When a driver presses a closed grab down on a heap, the rotator's drum is pushed up with 20 kN against the steel head of its standing shaft, and a replaceable slide bearing has to lie between the two, outdoors and close to mud. It rests on a flat steel deck between a 112 mm hub, 1.9 mm high, and a 150 mm edge, where two 4 mm pins, opposite each other on a 134 mm circle, stand 1.5 mm high; the head lies 2.6 mm above the deck, of which 0.1 mm must stay as play. The hub's bore, 100.4 mm with a 0.5 mm chamfer, surrounds the shaft's 99.96 mm neck, which can shift 0.1 mm sideways in its bush and runs into the head with a 1.5 mm fillet. Grease comes up through the deck at radius 58.5 and should cross the sliding face before it leaves outside, at up to 30 rpm.

A flat ring of 2.5 mm rolled phosphor bronze fills the gap and leaves the 0.1 mm of play. Laser cutting makes all of it in one go. At 120 x 148 mm it bears on about 5,500 mm², so 20 kN gives under 4 MPa.

The 120 mm bore leaves a channel round the hub, where the grease arrives. From there twelve slots, 3 mm wide, lead outward but stop 3 mm short of the rim. The grease then has to cross that last land as a film, and it carries dirt out with it.

Two 4.3 mm holes drop over the pins, so the washer stays with the drum and slides only on the head. The pins end 1 mm below its face, but the steel hub ends only 0.6 mm below it, and at the hub's inner edge the fillet under the head takes up another 0.22 mm. With the neck in the middle, steel therefore meets steel after just under 0.4 mm of wear. A side load that shifts the neck by 0.1 mm brings this down to just under 0.2 mm: the foot of the bore's chamfer lies 1.1 mm below the washer's face, and the fillet there reaches 0.91 mm down. The washer must be replaced at 0.1 mm, when the drum's play has grown from 0.1 to 0.2 mm.

The model, in CadQuery:

```python
"""Thrust washer. Its grease slots open to the bore."""

import math

import cadquery as cq

WASHER_ID, WASHER_OD, WASHER_T = 120, 148, 2.5
WASHER_SLOTS, WASHER_SLOT_W, WASHER_SLOT_R = 12, 3, 69.5
WASHER_PIN_ANGLES = (0, 180)
WASHER_PIN_HOLE_D = 4.3
WASHER_R = (WASHER_ID + WASHER_OD) / 4


def around(r, angle):
    """A point r out at that angle."""
    return r * math.cos(math.radians(angle)), r * math.sin(math.radians(angle))


washer = (
    cq.Workplane("XY")
    .circle(WASHER_OD / 2)
    .circle(WASHER_ID / 2)
    .extrude(WASHER_T)
)
washer = washer.cut(
    cq.Workplane("XY")
    .polarArray(WASHER_ID / 2, 180 / WASHER_SLOTS, 360, WASHER_SLOTS)
    .slot2D(2 * WASHER_SLOT_R - WASHER_ID + WASHER_SLOT_W, WASHER_SLOT_W)
    .extrude(WASHER_T)
)
washer = washer.cut(
    cq.Workplane("XY")
    .pushPoints([around(WASHER_R, angle) for angle in WASHER_PIN_ANGLES])
    .circle(WASHER_PIN_HOLE_D / 2)
    .extrude(WASHER_T)
)

result = washer
```
